- Closes the front body of a tracked robot and carries its arm's turret. 120 a year.
- Datum: x from the middle plane, y rearward from the front axle, z from the ground.
- Side plates at x ±134; M4 screws at y −30, 70, 164, z 128.
- Rests on 1 mm gaskets at z 103, y −44 to −38 and 172 to 178.
- Turret axis x −21, y −3: bearing 65 × 10 from z 124 up, shaft seal 58 × 4 above it. Clamp ring below: M3 on a 73 circle, every 29° from −26° to 206°, also −55° and 235°.
- Worm bracket at z 124: M5 at x −82, y −21, −11, 15, 25; 4 mm dowels at y −2, 34.
- Cable tray at z 104: M3 at x 30, y −12 and 6.
- Lamp on the front at x −35, camera at x 17, both at z 120: their frames, centred at x −35 and 35, each on four M2.5, 28 to either side and 9 above and below; 6 mm cable holes at x −51 and 31, z 113. M12 socket behind at x 0, z 115.
- Satellite receiver 45 × 24 glued on top at x −22.5, y 156; its cable goes down through the roof at x −34.
- Turret flange turns at z 139.4.
- Tilting moment to 200 N m; hosed down.

The turret's bearing and seal need true round seats in one stiff piece, so the deck is milled from aluminium and both seats are bored on one axis. The bearing sits in an 82 mm boss, which leaves 8.5 mm of wall round it, and stops against a lip 5 mm thick. The seal lies in the lip's 58 mm bore. A bearing may be 0.12 mm narrower than its 10 mm: in a seat 10 mm deep, the clamp ring would then rest on the boss and leave the outer ring loose. So the boss's face under the clamp ring lies 0.2 mm deeper, at z 124.2, with the lip at z 134. The seat is 9.8 mm deep, and even the narrowest bearing stands 0.08 mm out of it and is gripped. This recess is 83 mm across, 0.5 mm clear round the clamp ring, and stops at the front wall, which a full circle would slit. The worm bracket's seat stays at z 124.

From the boss, ribs 8 and 10 mm wide run to the edges and carry the tilting moment to the side screws. Between them the roof is only 4 mm, to save weight. Front and rear walls are 6 mm, as wide as their gaskets. The rear wall's hole for the M12 socket is 12.2 mm, since 12.0 mm would leave the thread no play. Below z 122 the sides stay open, since the side plates close them. Blocks 16 mm wide hold the side screws' threads, 11 mm deep.

The cable tray hangs from an 8 × 28 mm pillar whose root runs into a cross rib. The top ends at z 139, 0.4 mm under the turning flange.

The model, in CadQuery:

```python
"""Deck."""

import math
import cadquery as cq

HALF = 134  # half width between the side plates
DECK_Y, DECK_Z, DECK_T, DECK_WALL = (-44, 178), (104, 139), 4, 6
BOSS_Z = 124  # underside of the turret boss and ribs
RING_RELIEF = 0.2  # how much deeper the boss's face lies under the clamp ring, so that the ring grips the bearing
FACE_Z = 120
BEZEL_X = 35
FRONT_CAMERA_X = 17
RIB_HOLE = 2.2
TURRET_X = -21
TURRET_Y = -3
BRACKET_OFF = 61
PILLAR_AT = 51
PILLAR = (8, 28)
TRAY_PITCH = 18
LEAD_IN = 0.4  # chamfer on milled seats and pilots
PITCH = {2: 0.4, 2.5: 0.45, 3: 0.5, 4: 0.7, 5: 0.8, 6: 1}  # ISO metric coarse

SIDES = (1, -1)
DECK_SCREWS = [(-30, 128), (70, 128), (164, 128)]
FRONT_BEZEL_SCREWS = [(-28, 9), (28, 9), (-28, -9), (28, -9)]
DECK_GROMMETS = [(x, 113) for x in (-BEZEL_X - 16, FRONT_CAMERA_X + 14)]
TRAY_SCREWS = [(TURRET_X + PILLAR_AT, TURRET_Y + s * TRAY_PITCH / 2) for s in SIDES]
BRACKET_SCREWS, BRACKET_DOWELS = (
    [(TURRET_X - BRACKET_OFF, TURRET_Y + y) for y in row] for row in ((-18, -8, 18, 28), (1, 37))
)


def block(x, y, z):
    size = (x[1] - x[0], y[1] - y[0], z[1] - z[0])
    return cq.Workplane().box(*size, centered=False).translate((x[0], y[0], z[0]))


def pad(plane, u, v, amount, r):
    """A rectangle with round corners on a plane, extruded along its normal."""
    outline = cq.Sketch().rect(abs(u[1] - u[0]), abs(v[1] - v[0])).vertices().fillet(r)
    return plane.pushPoints([(sum(u) / 2, sum(v) / 2)]).placeSketch(outline).extrude(amount)


def drilled(places, d, depth):
    return places.circle(d / 2).extrude(depth)


def tapped(places, m, depth):
    core = drilled(places, m - PITCH[m], depth + math.copysign(2 * PITCH[m], depth))
    return drilled(places, m, depth).union(core)


(front, back), (low, top) = DECK_Y, DECK_Z
bottom_face = cq.Workplane("XY", origin=(0, 0, low))
boss_face = cq.Workplane("XY", origin=(0, 0, BOSS_Z))
turret_face = cq.Workplane("XY", origin=(TURRET_X, TURRET_Y, BOSS_Z))
top_face = cq.Workplane("XY", origin=(0, 0, top))
front_face = cq.Workplane("XZ", origin=(0, front, 0))
back_face = cq.Workplane("XZ", origin=(0, back, 0))

deck = pad(bottom_face, (-HALF, HALF), DECK_Y, top - low, 1)
deck = deck.cut(block((-HALF, HALF), (front + DECK_WALL, back - DECK_WALL), (low, BOSS_Z - 2)))

# between the bosses for the side screws
room = (
    cq.Sketch()
    .push([(0, (front + back) / 2)])
    .rect(2 * HALF - 6, back - front - 2 * DECK_WALL)
    .reset()
    .push([(s * HALF, y) for s in SIDES for y, _ in DECK_SCREWS])
    .rect(30, 16, mode="s")
    .reset()
    .vertices()
    .fillet(5.5)
)
deck = deck.cut(cq.Workplane("XY", origin=(0, 0, BOSS_Z - 2)).placeSketch(room).extrude(2))

# between the turret's boss and its ribs
bay_z = (BOSS_Z, top - DECK_T)
bay_h = bay_z[1] - bay_z[0]
bays = (
    boss_face.placeSketch(room)
    .extrude(bay_h)
    .cut(turret_face.circle(41).extrude(bay_h))
    .cut(block((TURRET_X - 4, TURRET_X + 4), (front, back), bay_z))
    .cut(block((-HALF, HALF), (TURRET_Y + 25, TURRET_Y + 35), bay_z))
    .cut(block((TURRET_X - 70, TURRET_X), (TURRET_Y - 37, TURRET_Y + 43), bay_z))
    # the pillar's root, run into the cross rib
    .cut(
        block(
            (TURRET_X, TURRET_X + PILLAR_AT + PILLAR[0] / 2 + 2),
            (TURRET_Y - PILLAR[1] / 2 - 2, TURRET_Y - PILLAR[1] / 2 + 44),
            bay_z,
        )
    )
)
bay_corners = [
    (-17, 172), (-17, 38), (0, 32), (131, 32),  # back right
    (-25, 172), (-25, 40), (-91, 32), (-131, 32),  # back left
    (0, -38), (17, -19), (36, 22), (131, 22),  # front right
    (-91, -38), (-91, 22), (-131, 22),  # front left
]
corner_edges = [
    bays.edges(cq.selectors.NearestToPointSelector((x, y, sum(bay_z) / 2))).val() for x, y in bay_corners
]
deck = deck.cut(bays.newObject(corner_edges).fillet(5.2))

# carries the cable tray
pillar_x, pillar_y = TURRET_X + PILLAR_AT, TURRET_Y
deck = deck.union(
    pad(
        bottom_face,
        (pillar_x - PILLAR[0] / 2, pillar_x + PILLAR[0] / 2),
        (pillar_y - PILLAR[1] / 2, pillar_y + PILLAR[1] / 2),
        BOSS_Z - low,
        2,
    )
)

# recess for the clamp ring, as far as the front wall
deck = deck.cut(
    turret_face.circle(41.5)
    .extrude(RING_RELIEF)
    .intersect(
        block(
            (TURRET_X - 45, TURRET_X + 45),
            (front + DECK_WALL, front + DECK_WALL + 90),
            (BOSS_Z, BOSS_Z + RING_RELIEF),
        )
    )
)

ring_r = 65 / 2  # crossed roller ring, H7
seal_r = 58 / 2  # shaft seal, H8
deck = deck.cut(
    cq.Workplane("XZ", origin=(TURRET_X, TURRET_Y, 0))
    .polyline(
        [
            (0, BOSS_Z),
            (ring_r + LEAD_IN, BOSS_Z),
            (ring_r + LEAD_IN, BOSS_Z + RING_RELIEF),
            (ring_r, BOSS_Z + RING_RELIEF + LEAD_IN),
            (ring_r, BOSS_Z + 10),
            (seal_r, BOSS_Z + 10),
            (seal_r, top - LEAD_IN),
            (seal_r + LEAD_IN, top),
            (0, top),
        ]
    )
    .close()
    .revolve(360, (0, 0, 0), (0, 1, 0))
)
deck = deck.cut(drilled(boss_face.pushPoints(BRACKET_DOWELS), 4, 8))  # reamed

for s in SIDES:
    for x in ((71, 96), (101, 130)):
        deck = deck.cut(pad(front_face, (s * x[0], s * x[1]), (low + 4, top - 4), -3, 2.2))
    for x in ((12, 52), (57, 92), (97, 130)):
        deck = deck.cut(pad(back_face, (s * x[0], s * x[1]), (low + 4, top - 4), 3, 2.2))
deck = deck.union(pad(back_face, (17, 39), (113, 123), 3, 4.5))  # boss for a second socket

deck = deck.cut(drilled(top_face.pushPoints([(48, y) for y in (146, 171)]), RIB_HOLE, -2))
rib_holes = [(s * x, z) for s in SIDES for x in (54.5, 94.5) for z in (112, 131)]
deck = deck.cut(drilled(back_face.pushPoints(rib_holes), RIB_HOLE, 3))
deck = deck.cut(drilled(front_face.pushPoints(DECK_GROMMETS), 6, -DECK_WALL))
deck = deck.cut(drilled(back_face.pushPoints([(0, 115)]), 12.2, DECK_WALL))  # tether socket, M12 with play
deck = deck.cut(drilled(top_face.pushPoints([(-34, 156)]), 4.5, -DECK_T))

bezel_screws = [(s * BEZEL_X + x, FACE_Z + z) for s in SIDES for x, z in FRONT_BEZEL_SCREWS]
deck = deck.cut(tapped(front_face.pushPoints(bezel_screws), 2.5, -4.2))
for s in SIDES:
    side_face = cq.Workplane("YZ", origin=(s * HALF, 0, 0))
    deck = deck.cut(tapped(side_face.pushPoints(DECK_SCREWS), 4, -s * 11))
deck = deck.cut(tapped(turret_face.polarArray(36.5, -55, 290, 11), 3, 9))
deck = deck.cut(tapped(boss_face.pushPoints(BRACKET_SCREWS), 5, 11))
deck = deck.cut(tapped(bottom_face.pushPoints(TRAY_SCREWS), 3, 8))

result = deck
```
